A wide-angle camera looks straight down on the bed of our laser cutter from a housing on the rear wall. Smoke from the cut would soon coat its lens, so the opening needs a clear window.

The housing's floor is a plastic sheet 1 mm thick, 97 mm wide and 62 mm deep from the wall. Its 16 mm hole is centred across the width, 44 mm from the wall. The lens is 12 mm across, on the hole's axis, and its front is only 1.2 mm above the floor sheet, so there is no space for the window inside.

Below, the bolts of a cable arm on the moving head pass 6.5 mm under the floor. The window must not narrow the view that the hole allows. It gets wiped clean now and then. One per machine, 15,000 machines a year.

With 1.2 mm between lens and floor, the window has to go outside, so I bond it to the floor's underside. At 2 mm thick it leaves 4.5 mm to the bolts that pass below, and a flat outer face is easy to wipe.

It is a rectangle of 30 x 22 mm with 2 mm corners, centred on the 16 mm hole. That leaves 7 mm at the ends and 3 mm at the sides for adhesive.

The 3 mm also keeps the view whole. However flat a ray comes in, it runs at no more than 39° from the upright inside polycarbonate. In 2 mm of sheet it moves outward by 2 x tan 39° = 1.6 mm, so it still leaves through the lower face.

Clear PC doesn't shatter if it is knocked during cleaning. A flat shape without holes can be cut from sheet on a steel-rule die.

CAD program (CadQuery, mm):

```python
"""Camera window.

The origin lies on the rear wall, at the middle of the housing's width and of its 18 mm height.
X runs across, Y up and Z out from the wall, so the floor's underside is at Y = -9.
"""

import cadquery as cq

CAMERA_H = 18
CAMERA_REACH = 44
CAMERA_PANE = (30, 22)
CAMERA_PANE_T = 2

# keeps the smoke off the lens
window = (
    cq.Workplane("XY")
    .box(CAMERA_PANE[0], CAMERA_PANE_T, CAMERA_PANE[1])
    .edges("|Y")
    .fillet(2)
    .translate((0, -CAMERA_H / 2 - CAMERA_PANE_T / 2, CAMERA_REACH))
)

result = window
```
